Each front leg of a 14 kg drone helicopter is a pair of parallel members. This is the inner one on the right. Datum: craft's centre plane, mast axis, ground.

- Foot: on the ground, 166 mm from the centre plane; the leg leans inward by 12 degrees.
- Outer partner: 10 mm away, joined by M3 screws at these distances up the leg / ahead of the mast: 5.5/202, 5.5/149, 127.5/183, 127.5/138, 247.5/130. A cross brace joins at 225.5/144.
- Top: against the frame side, 32 mm from the centre plane, by two M3 screws 297 mm up, 134 and 152 mm ahead of the mast.
- Room there: 4 mm outward to a battery guard. A tray, underside 287 mm up, begins 124 mm ahead of the mast.
- Touchdown at 1 m/s must leave no bend.
- Carried by hand.
- 60 a year.

Springing back is the main demand, so the sheet is 7075-T6, with nearly twice the yield strength of 6061. It is 2 mm thick, which fits the 4 mm beside the frame. I estimate that the leg recovers from about 1.3 m/s; a drop test must confirm it.

The blank is laser-cut and folded twice. The leg rises at its 12 degree lean to about 260 mm, bends in toward the frame, then turns up into a flange. This alloy cracks in tight bends: at 2 mm, handbooks ask for an inside radius of five to six times the thickness, 10 to 12 mm. So the knee and the flange's bend both have 12 mm; 8 mm at the flange would be 2 to 4 mm too little, and it might crack there. The corner of that bend lies 280 mm up, which keeps the flange's holes about 5 mm clear of it; 3 mm higher, it would leave them less than 3 mm.

The foot is 68 mm wide and takes two screws. The flange is 40 mm wide and ends 126 mm ahead of the mast, 2 mm clear of the tray. The sides narrow in smooth curves as far as the knee, and run straight from there to the flange. All holes are 3.4 mm and lie clear of the bends. The cut edges are broken by 0.3 mm for the hands that carry it.

CAD program (CadQuery, mm):

```python
"""Inner leg right.

The part below the knee lies flat: x runs up the leg from the foot's edge, y forward from the mast axis, z inward from the outer face.
"""

import math
import cadquery as cq

CLEAR = {3: 3.4, 4: 4.5}  # clearance holes
EDGE_BREAK = 0.3  # on the long plates that hands meet
PLATE = 2
FRAME_IN = 30  # inner face of each frame side
FRAME_OUT = FRAME_IN + PLATE
LEG_BARS = [(-152, 297), (-134, 297)]
CANT, FOOT_X, LEG_GAP = 12, 178, 10
SLOPE = math.tan(math.radians(CANT))
FOOT_Z = PLATE / 2 * math.sin(math.radians(CANT))
INNER_FOOT_X = FOOT_X - (LEG_GAP + PLATE) / math.cos(math.radians(CANT))
FLANGE_X = FRAME_OUT + PLATE / 2
LEG_BEND = 6 * PLATE  # inside radius of the bend at the flange; 7075-T6 may crack in a tighter one
INNER_PATH = [(INNER_FOOT_X, FOOT_Z), (INNER_FOOT_X - 260 * SLOPE, FOOT_Z + 260, 12), (FLANGE_X, 280, LEG_BEND), (FLANGE_X, 305)]
OUTER_FRONT = [(0, -210), (128, -190), (228, -166), (308, -130), (360, -90), (412, -26), (446, 38), (478, 84)]  # along the sheet, y
OUTER_REAR = [(0, -142), (128, -132), (228, -114), (300, -80), (360, -32), (412, 34), (446, 96), (478, 134)]
LEG_SPACERS = [(8, -202), (8, -149), (130, -183), (130, -138), (250, -130)]
BRACE_AT = (228, -144)


def k_factor(radius, t):
    return 0.38 if radius <= t else 0.43 if radius <= 3 * t else 0.5


def unfold(path, t):
    """Bends (place in the flat, angle, radius) of a sheet whose middle follows path, and where each straight would start in the flat."""
    bends, starts = [], [0]
    for a, b, c in zip(path, path[1:], path[2:]):
        turn = (math.degrees(math.atan2(c[1] - b[1], c[0] - b[0]) - math.atan2(b[1] - a[1], b[0] - a[0])) + 180) % 360 - 180
        setback = (b[2] + t / 2) * math.tan(math.radians(abs(turn)) / 2)
        allowance = math.radians(abs(turn)) * (b[2] + k_factor(b[2], t) * t)
        begin = starts[-1] + math.dist(a[:2], b[:2]) - setback
        bends.append((begin + allowance / 2, turn, b[2]))
        starts.append(begin + allowance - setback)
    return bends, [*starts, starts[-1] + math.dist(path[-2][:2], path[-1][:2])]


def fold(outline, plate, path, t, edge):
    """The plate, bent along lines square to x; edge: how far its outline is broken on both faces."""
    underside = plate.faces("<Z").val()

    def slab(x0, x1):
        box = cq.Workplane("XY").box(x1 - x0, 2000, 3 * t, centered=(False, True, False)).translate((x0, 0, -t))
        return plate.intersect(box).solids().val()

    def span(face, x):
        line = cq.Edge.makeLine(cq.Vector(x, -1000, 0), cq.Vector(x, 1000, 0))
        ys = [v.Y for v in face.intersect(line).Vertices()]
        return min(ys), max(ys)

    def across(x):
        (a, b), (c, d) = span(outline, x), span(underside, x)
        return [(a, edge), (c, 0), (d, 0), (b, edge), (b, t - edge), (d, t), (c, t), (a, t - edge)]

    frame, start, solids = cq.Location(), -50, []
    for x, angle, radius in unfold(path, t)[0]:
        allowance = math.radians(abs(angle)) * (radius + k_factor(radius, t) * t)
        begin, centre = x - allowance / 2, t + radius if angle > 0 else -radius

        def swing(f):
            turn = cq.Location((begin, 0, centre), (0, 1, 0), -angle * f)
            return frame * turn * cq.Location((-begin - f * allowance, 0, -centre))

        solids.append(slab(start, begin).moved(frame))
        parts = [k / 8 for k in range(9)]
        sections = [across(begin + f * allowance) for f in parts]
        if max(math.dist(p, q) for p, q in zip(sections[0], sections[-1])) < 1e-4:
            bend = (
                cq.Workplane("YZ", origin=(begin, 0, 0))
                .polyline(sections[0])
                .close()
                .revolve(abs(angle), (0, centre), (-math.copysign(1, angle), centre))
            )
            solids.append(bend.val().moved(frame))
        else:
            wires = [
                cq.Wire.makePolygon([cq.Vector(begin + f * allowance, y, z) for y, z in section], close=True).moved(swing(f))
                for f, section in zip(parts, sections)
            ]
            solids.append(cq.Solid.makeLoft(wires))
        frame, start = swing(1), begin + allowance
    solids.append(slab(start, 2000).moved(frame))
    return cq.Workplane(obj=solids[0].fuse(*solids[1:]).clean())


INNER_SHIFT = (LEG_GAP + PLATE) * SLOPE  # the inner plate starts this much further up the leg


def leg_edge(points, count):
    """A fair curve through the points, as so many tangent arcs."""
    curve = cq.Edge.makeSpline([cq.Vector(*p) for p in points])
    arcs = [cq.Edge.makeTangentArc(curve.positionAt(0), curve.tangentAt(0), curve.positionAt(1 / count))]
    for k in range(2, count + 1):
        arcs.append(cq.Edge.makeTangentArc(arcs[-1].positionAt(1), arcs[-1].tangentAt(1), curve.positionAt(k / count)))
    return arcs


def make_inner_leg_left():
    bends, starts = unfold(INNER_PATH, PLATE)
    end, front, rear = starts[-1], LEG_BARS[0][0] - 14, LEG_BARS[1][0] + 8
    ahead, behind = (bends[0][0] + 14, -156), (bends[0][0] + 14, -103)
    flange = [ahead, (starts[2] - 8, front), (end, front), (end, rear), (starts[2] - 8, rear), behind]
    edges = [
        *leg_edge([*OUTER_FRONT[:3], ahead], 6),
        *[cq.Edge.makeLine(cq.Vector(*p), cq.Vector(*q)) for p, q in zip(flange, flange[1:])],
        *reversed(leg_edge([*OUTER_REAR[:3], behind], 6)),
        cq.Edge.makeLine(cq.Vector(*OUTER_REAR[0]), cq.Vector(*OUTER_FRONT[0])),
    ]
    outline = cq.Face.makeFromWires(cq.Wire.assembleEdges(edges))
    outline = outline.fillet2D(3, [v for v in outline.Vertices() if v.X < 0.1 or v.X > end - 0.1])
    plate = (
        cq.Workplane("XY")
        .add(outline)
        .extrude(PLATE)
        .faces("|Z")
        .edges()
        .chamfer(EDGE_BREAK)
        .faces(">Z")
        .workplane(origin=(0, 0, 0))
        .pushPoints([(s - INNER_SHIFT, y) for s, y in [*LEG_SPACERS, BRACE_AT]] + [(starts[2] + z - INNER_PATH[2][1], y) for y, z in LEG_BARS])
        .hole(CLEAR[3])
    )
    return fold(outline, plate, INNER_PATH, PLATE, EDGE_BREAK)


def make_inner_leg_right():
    return make_inner_leg_left().mirror("XZ")


result = make_inner_leg_right()
```
